Two chair uprights, 40 mm round and 450 mm apart between axes, need a tie 368 mm above the floor to stop the frame from racking sideways. Each upright offers a 22.2 mm round housing with a flat floor 16.5 mm short of its axis. In that floor is an upright slot, 12 mm wide and 20 mm tall with round ends, which runs 5 mm past the axis. At each upright a second member enters at right angles from the inside of the chair, at the same height, through the same kind of slot, and must get an equal share of the room. Heels may press down with 400 N at mid-span. Each chair has one in front and one behind: 1,200 a year, for indoor use.

Two tenons want the same wood in each upright, so I share it along a 45-degree mitre. Each tenon is 16 mm long at mid-thickness and longest on the outer cheek. The mitre is set back 0.5 mm along the rung, so the neighbours do not touch before the shoulders seat.

The body is 22 mm beech dowel, 417 mm between shoulders. With 400 N in the middle it carries 42 Nm, or 40 MPa, well under beech's 105 or so.

The tenons are 11.9 × 19.9 mm, 0.1 mm under the slot for glue. Standing upright, they put their height against the load, and their flat cheeks keep the rung from rolling. The square shoulders in the housings set the distance between the uprights.

The dowel is sawn with its mitres and the tenons are routed on end. Both ends are alike, so one piece serves front and rear.

The model, in CadQuery:

```python
"""Cross rung."""

import cadquery as cq

WIDTH = 450
RUNG_D = 22
GLUE_PLAY = 0.1
TENON_T = 12
TENON_H = 20
RUNG_SEAT = 16.5
TENON_GAP = 0.5
MITRE_CUT = 2
RUNG_END = (RUNG_D, RUNG_SEAT, TENON_T / 2 - MITRE_CUT, TENON_H)
CROSS_RUNG = (WIDTH, RUNG_END)


def tenoned(span, end):
    """A dowel along x; +y is the inside of the chair, which the mitres face."""
    d, seat, reach, h = end
    rod = cq.Workplane("YZ").circle(d / 2).extrude(span / 2 - seat, both=True)
    tenons = (
        cq.Workplane("YZ")
        .slot2D(h - GLUE_PLAY, TENON_T - GLUE_PLAY, 90)
        .extrude(span / 2 + reach, both=True)
    )
    tip = span / 2 - TENON_GAP
    mitre = (
        cq.Workplane("XY")
        .polyline([(tip - h, h), (tip + h, -h), (tip + h, h)])
        .close()
        .extrude(h, both=True)
    )
    return rod.union(tenons).cut(mitre).cut(mitre.mirror("YZ"))


result = tenoned(*CROSS_RUNG)
```
